We need a support that holds one thin gas tube off a wall panel's backplate. The tube is of annealed stainless steel 316L, 6.35 mm in diameter with a 0.9 mm wall, and runs vertically, with its axis 35 mm in front of the plate's face.

Take the tube's axis as datum. The plate is 1.5 mm thick, with two 4.5 mm holes 10.5 mm to either side of the axis; M4 × 8 screws come through them from behind. In front sits a cap, 32 mm wide and 10 mm high along the tube, with a matching half-round groove. Its rear face stops 0.3 mm in front of the axis. Two M4 × 12 screws, also 10.5 mm to either side, pass through it and reach 6.2 mm behind the axis.

The tube weighs about 2 N. It must be held firmly without being crushed, in a clean room where surfaces are wiped with alcohol. We build 60 a year.

With only 2 N to carry, stiffness and clean faces matter more than strength. Aluminium 6061 gives both, and at 60 a year a block sawn from flat bar and milled at both ends needs no tooling.

The block is 32 × 10 mm, to match the cap, and 34.7 mm deep. That stops it 0.3 mm behind the tube's axis. With the cap's 0.3 mm in front, a 0.6 mm gap remains, so the screws clamp the tube and not block against cap. But then only the tube stops them: at the usual 2 N m for M4, the two press on it with about 5 kN, which puts some 280 MPa into its wall, and the steel yields at about 170 MPa. Tighten the cap's screws evenly, and to 0.5 N m only. That gives about 1.25 kN and 70 MPa, and friction still holds far more than 2 N.

Both screw pairs share the same two lines, so each line has a blind M4 hole from either end. The rear ones are tapped 9 mm deep, and the M4 × 8 screws use 6.5 mm of that after the plate. The front ones are tapped 8.7 mm deep, and the cap's screws use 5.9 mm. About 11 mm of solid metal stays between the drill points. Each thread keeps at least 3 mm of wall around it.

The part in CadQuery (millimetres):

```python
"""Small support."""

import math
import cadquery as cq

TUBE_OUT = 91  # tube axes from the wall
DRILL_POINT = 0.3  # height of a 118 degree point, in diameters
M4 = dict(d=4, p=0.7)
RAIL = dict(size=41)
PLATE = dict(high=15)
STAND_OFF = TUBE_OUT - RAIL["size"] - PLATE["high"]
SUPPORT = dict(w=32, t=10, gap=0.6, screws=21, tap=9)  # screwed on from behind
SMALL_TUBE = dict(d=6.35)  # 1/4 x 0.035 inch
SCREW_POINTS = [(-SUPPORT["screws"] / 2, 0), (SUPPORT["screws"] / 2, 0)]


def bore(d, z0, z1):
    return (
        cq.Workplane("XY", origin=(0, 0, min(z0, z1)))
        .pushPoints(SCREW_POINTS)
        .circle(d / 2)
        .extrude(abs(z1 - z0))
    )


def drill(body, d, mouth, floor):
    """A blind hole with the drill's point."""
    direction = cq.Vector(0, 0, math.copysign(1, floor - mouth))
    body = body.cut(bore(d, mouth, floor))
    for x, y in SCREW_POINTS:
        point = cq.Solid.makeCone(d / 2, 0, DRILL_POINT * d, cq.Vector(x, y, floor), direction)
        body = body.cut(cq.Workplane(obj=point))
    return body


def tap(body, thread, mouth, floor):
    """A blind tapped hole, drilled three pitches deeper."""
    d, p = thread["d"], thread["p"]
    body = drill(body, d - p, mouth, floor + math.copysign(3 * p, floor - mouth))
    return body.cut(bore(d, mouth, floor))


tube = SMALL_TUBE

support = cq.Workplane("XY", origin=(0, 0, -STAND_OFF)).box(
    SUPPORT["w"], SUPPORT["t"], STAND_OFF - SUPPORT["gap"] / 2, centered=(True, True, False)
)
tube_groove = cq.Workplane("XZ").circle(tube["d"] / 2).extrude(SUPPORT["t"] / 2, both=True)
support = support.cut(tube_groove)
support = tap(support, M4, -SUPPORT["gap"] / 2, -SUPPORT["tap"])
support = tap(support, M4, -STAND_OFF, SUPPORT["tap"] - STAND_OFF)

result = support
```
